A robot's forearm is a metal spar with a round elbow motor at one end and a wrist motor at the other. This cover closes its left side; a separate cover closes the right and meets it at the mid-plane. Positions are from the elbow's axis, x negative toward the wrist, y up; the left side is negative z.

- Spar: faces 8 mm from the mid-plane, y 10 to 34 along the beam, with M3 threads at (−132, 23) and (−86, 23).
- Elbow: spar ring 64 mm across, motor 57 mm across, which stays open at its end. The upper arm's fork stands 33 mm from the mid-plane, and its root sweeps beyond 35.5 mm radius. On this side a flat cable leaves the fork across the edge of the spar's ring, and stands out of the fork's face to 32.2 mm from the mid-plane.
- Wrist end: a 58 mm disc, centred at y 22, begins at x −162.
- A flat cable, 5.2 × 1.6 mm, runs beside the spar.
- The screws will be hidden under a 0.8 mm trim strip.
- No structural load; knocks only. Five a year.

The shape has to change from a slim beam to a wide round elbow, and five a year won't pay for a mould. I print it in PA12 powder, standing on end, and paint it.

Along the beam the section is half an octagon, 20 mm from the mid-plane with a 2.2 mm wall. That leaves 9.8 mm beside the spar, room for the flat cable. Toward the elbow it widens to 31.5 mm, 1.5 mm inside the fork and 0.7 mm inside the cable that stands out of it. There it becomes a thin collar of 34 mm radius round the spar's ring, inside the upper arm's sweep, with an opening for the motor. At the wrist a short cone flares out to the 58 mm disc.

Two 9 mm bosses reach in to the spar, so the screws press on solid columns and not on the thin wall. Their heads lie in the floor of a recess 1 mm deep, which takes the trim strip. The edge stops 0.4 mm short of the mid-plane, to keep the two covers from holding each other off. Powder printing strays by about 0.3 mm and paint adds up to 0.1 mm, so with a gap of only 0.05 mm the edges could meet before the bosses reach the spar. The right cover, its mirror image, stops as far short, which leaves a seam of 0.8 mm between them. The wrist end lies at x −161.6 for the same reason: at −162 it would have no gap to the disc. At the elbow, a face at 32 mm would clear the fork's cable by 0.2 mm, which print and paint could use up twice over; at 31.5 mm they leave 0.3 mm.

CAD program (build123d, mm):

```python
"""Left fore shell."""

from collections import namedtuple
from functools import cache
from build123d import *

CLEAR = {2: 2.4, 2.5: 2.9, 3: 3.4, 4: 4.5, 5: 5.5, 6: 6.6, 8: 9}
SINK = 2.24  # ISO 10642 head over thread
WRIST = (-251, 22)
Module = namedtuple("Module", "name length head spline pcd gear cup stack motor ratio rated peak stop")  # gear: the spline's two faces; stop: radius, first angle, sweep, depth of its slot
LARGE = Module("Large", length=66, head=62, spline=60, pcd=54, gear=(-14, -19), cup=43, stack=20, motor=0.55, ratio=100, rated=27, peak=37, stop=(27, -7.5, 195, 3))
HOUSING_D = 57
FORE_WEB = 16
ROOT_R = 34
RING_R = 32
FOREARM_END = -162
SHELL_WALL = 2.2
SHELL_GAP = 0.4  # what printing and paint can add: kept free at the mid-plane and at the wrist's disc
FORE_ROWS = [(FOREARM_END + SHELL_GAP, 20, 4, 14, 32, 40, 10, 15), (-64, 20, 4, 14, 32, 40.5, 10, 15), (-35, 31.5, -8, -4, 29, 41.5, 28, 25), (-16, 31.5, -8, -4, 31, 39.5, 28, 26), (0, 31.5, -8, -4, 30, 33.8, 28, 28)]
FORE_PANEL, FORE_BOSSES = [(-143, 18), (-76, 18), (-72, 28.5), (-143, 28.5)], [(-132, 23), (-86, 23)]
UP = (0, 0, 1)
RIGHT = (1, 0, 0)
REAR = (0, 1, 0)
ABOVE, BELOW = (Align.CENTER, Align.CENTER, Align.MIN), (Align.CENTER, Align.CENTER, Align.MAX)
CUT = Mode.SUBTRACT


def on(way, points):
    """Places for holes or screws: z points out of the face."""
    return [Plane(p, z_dir=way).location for p in points]


def on_top(z, points):
    return on(UP, [(x, y, z) for x, y in points])


def polygon(points, plane=Plane.XY, rounding=0):
    with BuildSketch(plane) as sketch:
        with BuildLine():
            FilletPolyline(*points, radius=rounding, close=True) if rounding else Polyline(*points, close=True)
        make_face()
    return sketch.sketch


def boss(spots, d, height):
    with Locations(*spots):
        Cylinder(d / 2, height, align=ABOVE)


def recess(spots, d, depth):
    with Locations(*spots):
        Cylinder(d / 2, depth, align=BELOW, mode=CUT)


def countersink(spots, m, depth):
    recess(spots, CLEAR[m], depth)
    with Locations(*spots):
        Cone(CLEAR[m] / 2, SINK * m / 2, (SINK * m - CLEAR[m]) / 2, align=BELOW, mode=CUT)


HOUSING_R = HOUSING_D / 2


def octagons(rows, wall=0, past=0):
    sections = []
    for k, (x, w, y0, s0, s1, y1, w0, w1) in enumerate(rows):
        x += past * ((k == len(rows) - 1) - (k == 0))
        right = [(y0 + wall, w0 - wall / 2), (s0 + wall / 2, w - wall), (s1 - wall / 2, w - wall), (y1 - wall, w1 - wall / 2)]
        sections.append(polygon(right + [(y, -z) for y, z in right[::-1]], Plane.YZ.offset(x)))
    return sections


def shell_fittings(panel, bosses, face, web):
    """Keeps the +z half, and gives it a sunk panel and two bosses that stand on the spar."""
    split(bisect_by=Plane.XY.offset(SHELL_GAP), keep=Keep.TOP)
    boss(on_top(web / 2, bosses), 9, face - web / 2 - 1)
    extrude(polygon(panel, Plane.XY.offset(face - 1), 2), 2, dir=UP, mode=CUT)
    countersink(on_top(face - 1, bosses), 3, face - 1 - web / 2)


@cache
def make_right_fore_shell():
    nose, width = Plane((FORE_ROWS[0][0], WRIST[1], 0), x_dir=REAR, z_dir=RIGHT), FORE_ROWS[-1][1]
    with BuildPart() as shell:
        loft(octagons(FORE_ROWS), ruled=True)
        Cylinder(ROOT_R, 2 * width)
        with Locations(nose):
            Cone(HOUSING_R + 0.5, 17, 9, align=ABOVE)
            Cone(HOUSING_R - 2.5, 14, 9, align=ABOVE, mode=CUT)
        loft(octagons(FORE_ROWS, SHELL_WALL, 0.1), ruled=True, mode=CUT)
        Cylinder(RING_R + 0.4, 2 * (width - 1.6), mode=CUT)
        Cylinder(LARGE.head / 2 + 0.3, 3 * width, mode=CUT)
        shell_fittings(FORE_PANEL, FORE_BOSSES, FORE_ROWS[0][1], FORE_WEB)
    return shell.part


@cache
def make_left_fore_shell():
    with BuildPart() as shell:
        add(make_right_fore_shell())
        mirror(about=Plane.XY, mode=Mode.REPLACE)
    return shell.part


result = make_left_fore_shell()
```
